Rotor vibration must not reach a drone's camera, so the 0.53 kg camera mount stands on eight rubber balls. This plate fixes the balls to the craft's two rails. Datum: centre of the ball pattern, x across, y rearward.

1. Balls of 19 mm stand on top at (±21.5, ±33) and (±38, ±22). Each snaps into a 9 mm hole in a 2 mm plate, with a 14 mm lip underneath.
2. The rails are 12 mm tubes below, at x = ±31. Four clamps, 26 wide and 6 long, sit on them at y = -2 and y = 10. Each takes M3 screws from above, 9.5 mm either side of the rail.
3. In a 3 g landing the mount presses with 16 N.
4. The camera swings just ahead, so the plate should end close to the front balls.
5. 20 a year; dry outdoor use.

The rubber balls are made for 2 mm plate, and 16 N spread over eight of them is little. That suits 2 mm phenolic laminate, which the router cuts with all its holes in one setting.

The edge follows the balls. It runs 8 mm from each hole's centre, so the 14 mm lip lies wholly on the plate with 1 mm to spare. At the sides it runs straight past the pairs at x = ±38. The result is 92 mm wide and 82 long, and ends 8 mm ahead of the front balls' centres.

Eight 3.2 mm holes take the clamp screws at x = ±21.5 and ±40.5. Each clamp so has a screw on both sides of its rail, and the plate can't rock about the tube. A 26 x 44 mm window in the middle saves mass. It stops 5 mm short of the clamps, which keep their full seat.

The model, in CadQuery:

```python
"""Damper base."""

import math

import cadquery as cq

M3_CLOSE = 3.2
PLATE = 2
CORNER_R = 4  # the window's; the outline's inner corners have 1 mm less
RAIL_X = 31
RAIL_BOLT = 9.5
DAMPERS = [(sx * x, sy * y) for x, y in ((21.5, 33), (38, 22)) for sx in (-1, 1) for sy in (-1, 1)]
DAMPER_NECK = 9
DAMPER_MARGIN, DAMPER_WEB, DAMPER_WINDOW = 8, 3, (26, 44)  # the plate reaches so far round each damper, and between them; the window's size
DAMPER_CLAMP_Y, DAMPER_CLAMP_SHIFT = 6, 4  # behind the camera's sweep


def rail_screws(y, shift=0):
    return [(s * (RAIL_X + side * RAIL_BOLT), shift + sy * y) for s in (1, -1) for sy in (1, -1) for side in (-1, 1)]


def damper_outline():
    """A lobe round each damper; at the sides, outside the rails, the edge runs straight."""
    corners = sorted(DAMPERS, key=lambda p: math.atan2(p[1], p[0]))
    x, y = max(DAMPERS)
    web = cq.Workplane("XY").polyline(corners).close().offset2D(DAMPER_WEB)
    web_wire = web.val()
    lobes = (
        cq.Workplane("XY")
        .pushPoints([spot for spot in DAMPERS if -x < spot[0] < 0])
        .circle(DAMPER_MARGIN)
        .extrude(PLATE)
        .mirror("YZ", union=True)
    )
    sides = (
        cq.Workplane("XY")
        .pushPoints([(-x, 0), (x, 0)])
        .slot2D(2 * y + 2 * DAMPER_MARGIN, 2 * DAMPER_MARGIN, 90)
        .extrude(PLATE)
    )
    return (
        web.extrude(PLATE)
        .union(lobes)
        .union(sides)
        .edges("|Z")
        .filter(lambda e: web_wire.distance(e) < 0.01)
        .fillet(CORNER_R - 1)
    )


window = (
    cq.Workplane("XY")
    .box(*DAMPER_WINDOW, PLATE, centered=(True, True, False))
    .edges("|Z")
    .fillet(CORNER_R)
)

result = (
    damper_outline()
    .cut(window)
    .faces(">Z")
    .workplane(origin=(0, 0, PLATE))
    .pushPoints(DAMPERS)
    .hole(DAMPER_NECK)
    .faces(">Z")
    .workplane(origin=(0, 0, PLATE))
    .pushPoints(rail_screws(DAMPER_CLAMP_Y, DAMPER_CLAMP_SHIFT))
    .hole(M3_CLOSE)
)
```
